- Lower half of a robot mower's sealed chassis; carries its units. Datum: ground under the rear axle's middle; x left, y rearward, z up, mm.
- Lid: joint z 158, 3 mm cord.
- Drive units: faces x ±132, axis z 117.5; gearbox ø53.6, O-ring 56×2, screws ±34/±22.
- Casters: bushes ø16 at ±100/−380, z 107–128; kerb knocks 480 N; fork tops z 101. A rubber cap, bore 21.5, grips the top 4.5 mm of each socket and keeps water out.
- Cutter: carriage, ø64 at its foot and ø66 at its top, slides through the floor at 0/−212; bellows flange ø105, screws on radius 62.
- Lift: rods ø8 at ±56/−212, the right one free ±0.8 in x; carriage's sleeves come down to z 120; lead screw's bearing 16×5 at 0/−155, top z 121; bridge ±88/−212, −146, z 125.
- Battery, from below: 188×40×70, y −49, top z 145; plug −76/−63; cover screws 0, ±88/−81, −17.
- Boards: ±85/−49, 54, z 159; ±59/−375, −297, z 122; aerial −62, −22/−399.
- Cable sockets ø16: left flank −331, −264, right −264, z 128; floor 0/−397.
- Speaker ø40: −48/−119.
- IP56; 50,000 yearly.

So many seats in one sealed piece, 50,000 times a year, call for an injection moulding. PP with 30 % glass is stiff and does not swell in wet grass. Walls are 3 mm, with 1.5 degrees of draft outside.

The floor has two levels: z 110 in front, which clears the fork tops by 9 mm, and z 72 behind, where battery and motors can lie low. The battery bay is sunk into the underside, so the pack changes with the lid on.

The rim has two lips with a 2.3 mm deep groove between them, which squeezes the cord by 23 %. The lid's screws stand outside it. Screws from below and from the drive units end in blind bosses, so they open no leak.

Seven of eight ribs round each caster socket reach the walls or a cross rib and spread the kerb knock. The right rod stands in a slot 9.6 mm long, which gives it its ±0.8.

CAD program (build123d, mm):

```python
"""Chassis tub."""

import math
from functools import cache
from build123d import *

SIDES = (1, -1)
FAR = 600  # beyond every piece
DRAFT = 1.0
BIG_PILOT = 3.3
BIG_BOSS = 8.4
SMALL_PILOT = 2.3
SMALL_BOSS = 6.0
WHEEL_R = 117.5
AXLE_Z = WHEEL_R
PAD_FACE_X = 132
AXLE_SCREWS = [(sx * 34, sy * 22) for sx in SIDES for sy in SIDES]
GEARBOX_FLANGE = 53.6
CASTER_X = 100
CASTER_Y = -380
SOCKET_Z = (107, 128)
SOCKET_D = 22.5
SOCKET_GRIP = 4.5
SOCKET_RIBS = 8
SOCKET_RIB_T = 2.2
TUB_X, TUB_Y, TUB_R, TUB_WALL, TUB_DRAFT, RIM_Z = 122, (-414, 84), 25, 3, 1.5, 158
FLOOR_Z, SUMP_Z, SUMP_Y = 110, 72, -90
FLOOR_TOP = FLOOR_Z + TUB_WALL
FLANGE = 14
FLANGE_R = 36
GROOVE = 2.3
GUSSETS_Y = (-349, -313, -287, -240, -211, -186, -135, -110)
LID_SCREWS = [(TUB_X + 9.5, y) for y in (-372, -262, -160, -62, 48)] + [(52, TUB_Y[0] - 9.5), (52, TUB_Y[1] + 9.5)]
BATTERY, BATTERY_Y, BAY_Z = (188, 40, 70), -49, 147
BATTERY_NOSE_AT = (-76, -63)
BATTERY_SOCKET = (17, 8)
BATTERY_SOCKET_PITCH = 28
BATTERY_SOCKET_Z = 157
COVER_SCREWS = [(x, BATTERY_Y + s * 32) for x in (-88, 0, 88) for s in SIDES]
DRIVER_HOLES = [(85, -49), (85, 54)]
DRIVER_Z = 159
VISION_HOLES = [(59, -375), (59, -297)]
VISION_Z = FLOOR_TOP + 9
SPEAKER_AT = (-48, -119)
SPEAKER_PITCH = 48
SPEAKER_RING = 35
BULKHEADS, BULKHEAD_Z, CHARGE_AT, BULKHEAD_HOLE = {"visor": (1, -331), "left": (1, -264), "right": (-1, -264)}, 128, (0, -397), 16.2
PLUG_ROW = -48.5
AERIAL_AT = (-42, -399)
AERIAL_PITCH = 40
CUT_Y = -212
LIFT = 20
OPENING_R = 37
BELLOWS_FLANGE = 52.5
BELLOWS_BEAD = 2
CLAMP_GAP = 1
CLAMP_R = 62
ROD_X = 56
ROD_SHIFT = 0.8
SLEEVE_Z = (140, 180)
BRIDGE_SCREWS, FOOT_BOSS_Z = [(88, -212), (88, -146)], FLOOR_TOP + 12
SCREW_Y = -155
SCREW_SEAT_Z = FLOOR_TOP + 8


def tan(degrees):
    return math.tan(math.radians(degrees))


def polar(r, degrees):
    return r * math.cos(math.radians(degrees)), r * math.sin(math.radians(degrees))


def both(half):
    """The corners of a symmetric outline, from those of its +x half."""
    return [*half, *((-x, *rest) for x, *rest in reversed(half))]


def paired(*points):
    return [(s * x, *rest) for x, *rest in points for s in SIDES]


def rect(w, l, x=0, y=0):
    return [(x + w / 2, y - l / 2), (x + w / 2, y + l / 2), (x - w / 2, y + l / 2), (x - w / 2, y - l / 2)]


def outline(corners, r, z=0, grow=0):
    """A polygon (counter-clockwise) at height z with corners of radius r, or of their own third number; grow moves its sides out, all alike or each by its own amount."""
    n, points = len(corners), [Vector(*p[:2], z) for p in corners]
    ways = [(points[(k + 1) % n] - points[k]).normalized() for k in range(n)]
    grows = grow if isinstance(grow, list) else [grow] * n
    arcs = []
    for k, p in enumerate(points):
        a, b, radius = ways[k - 1], ways[k], corners[k][2] if len(corners[k]) > 2 else r
        turn = a.cross(b).Z
        p += (a * grows[k] - b * grows[k - 1]) / turn
        half = math.acos(a.dot(b)) / 2
        if radius:
            radius = max(radius + math.copysign(1, turn) * min(grows[k], grows[k - 1]), 0.3)
        arcs.append([p - a * radius * math.tan(half), p + (b - a).normalized() * radius * (1 / math.cos(half) - 1), p + b * radius * math.tan(half)] if radius else [p])
    edges = []
    for k, arc in enumerate(arcs):
        if len(arc) > 1:
            edges.append(Edge.make_three_point_arc(*arc))
        edges.append(Edge.make_line(arc[-1], arcs[(k + 1) % n][0]))
    return Wire(edges)


def stack(corners, r, *levels):
    """A solid through one outline at several levels (z, grow)."""
    return Solid.make_loft([outline(corners, r, z, grow) for z, grow in levels], ruled=True)


def prism(corners, r, z0, z1, draft=DRAFT, grow=0):
    """An outline raised from z0 to z1, narrowing by the draft."""
    return stack(corners, r, (z0, grow), (z1, grow - abs(z1 - z0) * tan(draft)))


def turned(*profile):
    """A half section (r, z, and a corner radius if any) revolved about z."""
    return Solid.revolve(Plane.XZ * Face(outline(profile, 0)), 360, Axis.Z)


def peg(d, z0, z1, draft=0.5, at=(0, 0)):
    """A round boss or core pin, d across at z0, narrowing toward z1."""
    return Pos(*at) * turned((0, z0), (d / 2, z0), (d / 2 - abs(z1 - z0) * tan(draft), z1), (0, z1))


def rod(d, z0, z1, at=(0, 0)):
    return peg(d, z0, z1, 0, at)


def rib(a, b, z0, z1, t=1.6):
    """A rib from a to b, t thick at z0, with half a degree of draft toward z1."""
    (ax, ay), (bx, by) = a, b
    return Pos((ax + bx) / 2, (ay + by) / 2) * Rot(0, 0, math.degrees(math.atan2(by - ay, bx - ax))) * prism(rect(math.dist(a, b), t), 0, z0, z1, 0.5)


def tube(bore, d, z0, z1):
    return turned((bore / 2, z0), (d / 2, z0), (d / 2, z1), (bore / 2, z1))


def boss(at, d, top, root, draft=0.5):
    """A boss, d across at its top, that widens toward its root."""
    return peg(d, top, root, -draft, at)


def ring_groove(bore, z):
    """For an O-ring with a 2 mm cord, in a face that looks up at z."""
    return tube(bore - 0.3, bore + 5.1, z - 1.5, z + 0.5)


def pilot(at, d, mouth, floor, seat=0.7):
    """A cored hole for a thread-forming screw or an insert: a lead-in, a straight seat, then draft."""
    way, r = math.copysign(1, floor - mouth), d / 2
    return Pos(*at) * turned((0, mouth - way), (r + 0.4, mouth - way), (r + 0.4, mouth), (r, mouth + way * 0.6), *[(r, mouth + way * seat)] * (seat > 1), (r - (abs(floor - mouth) - seat) * tan(0.55), floor), (0, floor))


TUB = both([(TUB_X, TUB_Y[0]), (TUB_X, TUB_Y[1])])
SHELF_Z = RIM_Z - GROOVE
CUT_AT, SCREW_AT = (0, CUT_Y), (0, SCREW_Y)
CLAMP_SCREWS = [(x, CUT_Y + y) for x, y in (polar(CLAMP_R, 45 + 90 * k) for k in range(4))]
BATTERY_SOCKET_HOLES = [(BATTERY_NOSE_AT[0] + s * BATTERY_SOCKET_PITCH / 2, BATTERY_NOSE_AT[1]) for s in SIDES]
AERIAL_HOLES = [(AERIAL_AT[0] + s * AERIAL_PITCH / 2, AERIAL_AT[1]) for s in SIDES]
SPEAKER_GRILLE = [polar(r, 360 * k / count) for r, count in ((0, 1), (6.8, 6), (13.6, 12)) for k in range(count)]
SPEAKER_HOLES = [(SPEAKER_AT[0] + s * SPEAKER_PITCH / 2, SPEAKER_AT[1]) for s in SIDES]


def drive_place(side):
    """z points out along the axle, y up."""
    return Pos(side * PAD_FACE_X, 0, AXLE_Z) * Rot(0, 0, side * 90) * Rot(90, 0, 0)


def bulkhead_hole(side, y, reach=TUB_X + 1):
    return Plane.YZ * rod(BULKHEAD_HOLE, side * (TUB_X - 6), side * reach, (y, BULKHEAD_Z))


def tub_hollows(grow=0):
    """What the underside has sunk into it: battery bay, handle and the two towers for the driver board."""
    low = SUMP_Z - 1
    return [prism(rect(BATTERY[0] + 1.2, BATTERY[1] + 1.2, 0, BATTERY_Y), 3, BAY_Z + grow, low, -0.75, grow),
            prism(rect(104, 24, 0, 52), 9, 112 + grow, low, -3, grow),
            *(peg(8 + 2 * grow, BAY_Z + grow, low, -1.5, at) for at in paired(DRIVER_HOLES[1]))]


@cache
def tub_body(inset=0):
    """Low under battery and motors, high over the cutter and the casters."""
    with BuildPart() as body:
        add(prism(TUB, TUB_R, SHELF_Z, SUMP_Z + inset, TUB_DRAFT, -inset))
        step = [(-FAR, 0), (SUMP_Y + 3 + inset, 0), (SUMP_Y + inset, FLOOR_Z + inset, 3 + inset), (-FAR, FLOOR_Z + inset)]
        add(Plane.YZ * Solid.extrude(Face(outline(step, 0, -200)), (0, 0, 400)), mode=Mode.SUBTRACT)
        add(tub_hollows(inset), mode=Mode.SUBTRACT)
    return body.part


def tub_band(inner, outer, z0, z1):
    return prism(TUB, TUB_R, z0, z1, DRAFT, outer) - prism(TUB, TUB_R, z0, z1, -DRAFT, inner)


def axle_pad():
    """Carries a drive unit: a ring with the groove for an O-ring 56 x 2, and four blind bosses."""
    root = TUB_X - 2 - PAD_FACE_X
    with BuildPart() as pad:
        add([boss((0, 0), 63, 0, root - 0.6), *(boss(at, BIG_BOSS, 0, root - 0.6) for at in AXLE_SCREWS)])
        add([rib((x * 0.74, y * 0.74), (x * 0.93, y * 0.93), root - 0.6, -1, 2) for x, y in AXLE_SCREWS])
    return pad.part


def axle_opening():
    return [peg(GEARBOX_FLANGE + 0.5, 1, -18), tube(55.6, 61, -1.5, 1), *(pilot(at, BIG_PILOT, 0, -10.5) for at in AXLE_SCREWS)]


def tub_floor_bosses():
    """Bosses that stand in the tub: (place, diameter, root, top, pilot)."""
    return [*((at, SMALL_BOSS, FLOOR_TOP, VISION_Z, SMALL_PILOT) for at in [*paired(*VISION_HOLES), *AERIAL_HOLES]),
            *((at, SMALL_BOSS, BAY_Z + TUB_WALL, BATTERY_SOCKET_Z, SMALL_PILOT) for at in BATTERY_SOCKET_HOLES),
            *((at, SMALL_BOSS, FLOOR_TOP, FLOOR_TOP + 7, SMALL_PILOT) for at in SPEAKER_HOLES),
            *((at, BIG_BOSS, FLOOR_TOP, FOOT_BOSS_Z, BIG_PILOT) for at in paired(*BRIDGE_SCREWS)),
            *((at, SMALL_BOSS, BAY_Z + TUB_WALL, DRIVER_Z, SMALL_PILOT) for at in paired(*DRIVER_HOLES))]


def tub_blind_bosses():
    """Bosses that are screwed into from below, and closed inside: (place, underside)."""
    return [*((at, SUMP_Z) for at in COVER_SCREWS), *((at, FLOOR_Z) for at in CLAMP_SCREWS)]


def bush_seats(d, a, b):
    """A cored bore from a to b, with a tight seat for a bush d across at each end."""
    r = d / 2 - 0.04
    return turned((0, a - 1), (r, a - 1), (r, a + 8), (r - 0.7, a + 8), (r - 0.4, b - 8), (r, b - 8), (r, b + 1), (0, b + 1))


def bead_groove(r, z):
    """For a bead of the bellows that begins at radius r, in a face that looks down at z; it squeezes the bead by a fifth."""
    return tube(2 * r - 0.8, 2 * (r + BELLOWS_BEAD) + 0.8, z - 1, z - CLAMP_GAP + 0.8 * BELLOWS_BEAD)


def socket_bores():
    """For the casters' bushes 10 x 16 x 10."""
    return [Pos(*at) * bush_seats(16, *SOCKET_Z) for at in paired((CASTER_X, CASTER_Y))]


def socket_ribs(at):
    """A star of ribs, up to the cap's rim, ties a caster's socket to the walls and to the floor's cross rib"""
    reach, top = GUSSETS_Y[0] - CASTER_Y, SOCKET_Z[1] - SOCKET_GRIP - 1
    ends = [(angle, reach / max(map(abs, polar(1, angle)))) for angle in range(0, 360, 360 // SOCKET_RIBS)]
    return [(Pos(*at) * rib(polar(9, angle), polar(r, angle), FLOOR_TOP - 1, top, SOCKET_RIB_T)) & tub_body(TUB_WALL / 2) for angle, r in ends]


seat = SLEEVE_Z[0] - LIFT
with BuildPart() as tub:
    add([tub_body(), prism(TUB, FLANGE_R, SHELF_Z, SHELF_Z - TUB_WALL, DRAFT, FLANGE)])
    add([drive_place(s) * axle_pad() for s in SIDES])
    add([Solid.make_loft([outline(rect(FLANGE + 1, 2.2, s * (TUB_X + FLANGE / 2 - 2.5), y), 0, SHELF_Z - 1), outline(rect(3, 1.4, s * (TUB_X - 1.5), y), 0, FLOOR_Z + 4)], True) for s in SIDES for y in GUSSETS_Y])
    add(tub_body(TUB_WALL), mode=Mode.SUBTRACT)
    # the seal's groove between two lips, and the lid's screws outside it
    add([tub_band(-TUB_WALL, -1, SHELF_Z, RIM_Z), tub_band(3, 5, SHELF_Z, RIM_Z)])
    add([*(peg(BIG_BOSS, SHELF_Z - 1, RIM_Z - 14, 0.5, at) for at in paired(*LID_SCREWS)), *(peg(BIG_BOSS - 1, SHELF_Z - 1, RIM_Z, 0.5, at) for at in paired(*LID_SCREWS))])
    # caster sockets, the lift's seats, and ribs that stiffen the floor
    add([boss(at, SOCKET_D, SOCKET_Z[1], FLOOR_Z + 1) + boss(at, SOCKET_D, SOCKET_Z[0], FLOOR_Z + 1) for at in paired((CASTER_X, CASTER_Y))])
    add([web for at in paired((CASTER_X, CASTER_Y)) for web in socket_ribs(at)])
    add([*(boss(at, 14, seat, FLOOR_TOP - 1) for at in paired((ROD_X, CUT_Y))), boss(SCREW_AT, 21, SCREW_SEAT_Z, FLOOR_TOP - 1), boss(CUT_AT, 2 * OPENING_R + 5, FLOOR_TOP + 6, FLOOR_TOP - 1)])
    add([rib((-TUB_X + 2.5, y), (TUB_X - 2.5, y), FLOOR_TOP - 1, FLOOR_TOP + 6, 2) for y in (-280, GUSSETS_Y[0])])
    add(rib(*paired((78, PLUG_ROW - 5.7)), BAY_Z + TUB_WALL - 1, DRIVER_Z, 1.8))  # backs the driver board under its plugs
    add([*(boss(at, d, top, root - 1) for at, d, root, top, _ in tub_floor_bosses()), *(boss(at, BIG_BOSS, z + 13.5, z + 2) for at, z in tub_blind_bosses())])
    add([*(pilot(at, hole, top, root - 0.5) for at, _, root, top, hole in tub_floor_bosses()), *(pilot(at, BIG_PILOT, z, z + 11.5) for at, z in tub_blind_bosses()),
         *(pilot(at, BIG_PILOT, RIM_Z, RIM_Z - 12) for at in paired(*LID_SCREWS)), *socket_bores(),
         rod(8, FLOOR_TOP, seat + 1, (ROD_X, CUT_Y)), prism(rect(8 + 2 * ROD_SHIFT, 8, -ROD_X, CUT_Y), 3.9, FLOOR_TOP, seat + 1, 0),  # one rod stands in a slot, and takes its place from the carriage
         Pos(*SCREW_AT) * turned((0, FLOOR_TOP), (6.8, FLOOR_TOP), (6.9, SCREW_SEAT_Z - 5), (7.97, SCREW_SEAT_Z - 5), (7.97, SCREW_SEAT_Z + 1), (0, SCREW_SEAT_Z + 1)),  # bearing 625, trapped by the screw
         peg(2 * OPENING_R, FLOOR_Z - 1, FLOOR_TOP + 7, -DRAFT, CUT_AT), rod(BULKHEAD_HOLE, FLOOR_Z - 1, FLOOR_TOP + 1, CHARGE_AT), *(bulkhead_hole(*at) for at in BULKHEADS.values()),
         prism(rect(*BATTERY_SOCKET, *BATTERY_NOSE_AT), 1, BAY_Z - 1, BAY_Z + 4, 0, 0.5),
         Pos(*SPEAKER_AT) * ring_groove(SPEAKER_RING, FLOOR_TOP), Pos(*CUT_AT) * bead_groove(BELLOWS_FLANGE - BELLOWS_BEAD, FLOOR_Z),
         *(rod(4.6, FLOOR_Z - 1, FLOOR_TOP + 1, (SPEAKER_AT[0] + x, SPEAKER_AT[1] + y)) for x, y in SPEAKER_GRILLE)], mode=Mode.SUBTRACT)
    add([drive_place(s) * cut for s in SIDES for cut in axle_opening()], mode=Mode.SUBTRACT)

result = tub.part
```
